- Seals the place where five cores enter a motor's aluminium frame, to IP55.
- The frame has a round-ended slot, 15 x 6. Its wall is 4 thick in the middle and 4.8 at the slot's ends.
- Cores, all on the slot's long centre line: three of 1.6 at -5, 0 and 5 from its centre, and two of 1.1 at -2.5 and 2.5.
- The seal is threaded on the cores beforehand and pushed in from outside by thumb.
- A cover over the slot leaves 8.5 to each side of its centre along the slot, and 4 across it on the nearer side.
- Oil mist and warmth from the motor. 5,000 a year.

One rubber plug can seal both the slot and the cores if the slot squeezes it. It is pressed in nitrile rubber, which stands oil.

The plug is 0.5 larger than the slot all round, 16 x 7 at its root. Pushed in, it closes on the cores, so their holes are moulded at the cores' own 1.6 and 1.1. At least 1.1 mm of rubber stands between neighbouring holes.

Only the first 3 mm are a full sealing band. The last 1.5 taper at 25 degrees to below the slot's size, so that the plug finds its way in under a thumb. A collar 1 thick laps the frame by 0.9 and stops the plug from going through. At 16.8 x 7.8 it just fits under the cover. The mould parts at this collar, away from the sealing band.

The part in CadQuery (millimetres):

```python
"""Lead seal. A rubber plug that the frame's slot squeezes on the phase and brake cores; z = 0 is under its collar.

y is measured from the motor's mounting face, so the slot's centre lies at x = 0, y = 97.
"""

import math

import cadquery as cq

DRAFT = 1
LEAD_SLOT_W, LEAD_SLOT_L, LEAD_SLOT_Z = 15, 6, 97
SEAL_SQUEEZE, SEAL_BAND, SEAL_PLUG_L, SEAL_COLLAR, SEAL_COLLAR_T = 0.5, 3, 4.5, 0.9, 1
POWER_CORE_D, PHASE_ROW, BRAKE_CORE_D, BRAKE_ROW = 1.6, (5, 0, -5), 1.1, (2.5, -2.5)


def lead_slot(z, inset=0.0):
    return cq.Workplane("XY", origin=(0, LEAD_SLOT_Z, z)).slot2D(LEAD_SLOT_W - 2 * inset, LEAD_SLOT_L - 2 * inset)


collar = lead_slot(0, -SEAL_COLLAR).extrude(SEAL_COLLAR_T)
band = lead_slot(0, -SEAL_SQUEEZE).extrude(-SEAL_BAND, taper=DRAFT)
band_end_inset = SEAL_BAND * math.tan(math.radians(DRAFT)) - SEAL_SQUEEZE
tip = lead_slot(-SEAL_BAND, band_end_inset).extrude(-(SEAL_PLUG_L - SEAL_BAND), taper=25)

part = collar.union(band).union(tip)
for row, d in ((PHASE_ROW, POWER_CORE_D), (BRAKE_ROW, BRAKE_CORE_D)):
    part = (
        part.faces(">Z")
        .workplane(origin=(0, LEAD_SLOT_Z, SEAL_COLLAR_T))
        .pushPoints([(x, 0) for x in row])
        .hole(d)
    )

result = part
```
